An electric gripper has to be mounted on a robot, but their screw patterns don't match. This part joins them.

- Robot side: ISO 9409-1-50-4-M6, a flat face with a 31.5 mm recess, 6 deep; four M6 threads, 10 deep, on a 50 mm circle at 45°; and a hole for a 6 mm pin on that circle, toward the gripper's short dimension.
- Gripper side: a flat top, 88 × 78 mm, which lies fully against this part. Four M5 screws come up through it on 74 × 62 mm and reach 7.5 mm beyond its face. Its M8 cable socket stands 10 mm out of the long side next to the pin, 44 mm below the top and 20 mm off the middle.
- The gripper must sit centred and can't be turned by mistake.
- Peak torque 57 Nm about the robot's axis; the payload is 10 kg in all, so thickness and mass count.
- Oil spray and daily wiping.
- Needed: 300 a year.

The gripper's screws lie 48 mm from the axis and the robot's only 25, so a flat plate can hold both patterns without overlap. I mill it from 6061-T6.

The plate is 8 mm thick. That gives the M5 screws 7.5 mm of thread, one and a half diameters, and none of them reaches the robot's face. The four M6 screws go in from the gripper's side and are countersunk, because its top must lie flat over them.

A spigot, 31.48 mm across and 4 high, centres the plate in the robot's recess without touching the bottom. The gripper's 5.5 mm screw holes let it sit up to 0.25 mm off centre on the plate, which the jaws' 1.5 mm lead-ins take up. A hole of 5.98 mm takes a pressed 6 mm pin, which allows the plate only one angle. With about 6 kN in each M6, friction holds 4 × 6,000 × 0.15 × 0.025 = 90 Nm against the 57 Nm peak, so the pin only locates.

The pin can't keep the gripper itself from being turned by mistake: its four screws also fit half a turn out. So the plate has two M3 threads, 6 deep and 12 mm apart, in the long edge away from the pin, centred 20 mm off the middle and diagonally opposite the gripper's socket. Two M3 × 6 screws hold a stop there, a separate piece of 2 mm stainless sheet, 20 wide, that reaches 50 mm below the gripper's top. It weighs 18 g, stands 3 mm clear of the gripper's side, so that a cloth passes behind it, and goes on before the gripper. A turned gripper's socket strikes it 10 mm before the top seats, where the screws, which stand out 7.5 mm, can't reach their threads.

At 96 × 84 mm the plate covers the gripper's whole top. It is anodised, which withstands oil and neutral cleaners; caustic fryer cleaner strips it, so the plate is wiped with a neutral one.

The part in build123d (millimetres):

```python
"""Adapter plate."""

from functools import cache
from math import cos, hypot, radians, sin
from build123d import *

FIT = 0.02
PRESS = 0.02
LEAD_IN = 0.5
CLEAR = {2.5: 2.9, 3: 3.4, 4: 4.5, 5: 5.5, 6: 6.6, 8: 9}
ISO_RECESS = 31.5
ISO_CIRCLE = 50
ISO_PIN = 6
ADAPTER, ADAPTER_CORNER, ADAPTER_SPIGOT, GRIPPER_SCREWS = (96, 84, 8), 4, 4, (74, 62)
STOP_X, STOP_SPAN, STOP_THREAD = 20, 12, 6  # two M3 threads for the stop that a turned gripper's socket strikes


def circle_of(d, count, start):
    """Points on a screw circle."""
    return [(d / 2 * cos(a), d / 2 * sin(a)) for a in (radians(start + 360 * k / count) for k in range(count))]


def corners(w, h):
    return [(x * w / 2, y * h / 2) for x, y in ((1, 1), (-1, 1), (-1, -1), (1, -1))]


def chamfered(outline):
    """The (diameter, z) corners of a turned outline; a third number chamfers that corner."""
    points = []
    for k, (d, z, *cut) in enumerate(outline):
        if not cut:
            points.append((d, z))
            continue
        for d2, z2, *_ in (outline[k - 1], outline[(k + 1) % len(outline)]):
            share = cut[0] / hypot((d2 - d) / 2, z2 - z)
            points.append((d + (d2 - d) * share, z + (z2 - z) * share))
    return points


def half_section(outline):
    """The sketch of a turned outline, to be revolved about Z."""
    return Face(Wire.make_polygon([(d / 2, 0, z) for d, z in chamfered(outline)]))


@cache
def countersunk(d, depth):
    """A clearance hole for an ISO 10642 head that lies flush with the origin."""
    head = 2.24 * d
    outline = [(0, 0.5), (head + 1, 0.5), (CLEAR[d], (CLEAR[d] - head) / 2), (CLEAR[d], -depth), (0, -depth)]
    return Solid.revolve(half_section(outline), 360, Axis.Z)


def from_below(points, z):
    return [Pos(x, y, z) * Rot(180, 0, 0) for x, y in points]


ISO_HOLES = circle_of(ISO_CIRCLE, 4, 45)

with BuildPart() as adapter:
    with BuildSketch():
        RectangleRounded(*ADAPTER[:2], ADAPTER_CORNER)
    extrude(amount=-ADAPTER[2])
    chamfer(adapter.edges().group_by(Axis.Z)[-1], 1)
    revolve(half_section([(0, 0), (ISO_RECESS - FIT, 0), (ISO_RECESS - FIT, ADAPTER_SPIGOT, LEAD_IN), (0, ADAPTER_SPIGOT)]), Axis.Z)
    with Locations(from_below(ISO_HOLES, -ADAPTER[2])):
        add(countersunk(6, ADAPTER[2]), mode=Mode.SUBTRACT)
    with Locations(corners(*GRIPPER_SCREWS)):
        Hole(5 / 2)
    with Locations((0, ISO_CIRCLE / 2)):
        Hole((ISO_PIN - PRESS) / 2)
    # the stop's threads, in the long edge away from the pin, drilled 1 mm past their depth
    with Locations([Pos(STOP_X + side * STOP_SPAN / 2, -ADAPTER[1] / 2, -ADAPTER[2] / 2) * Rot(90, 0, 0) for side in (1, -1)]):
        Hole(3 / 2, STOP_THREAD)
        Hole(2.5 / 2, STOP_THREAD + 1)

result = adapter.part
```
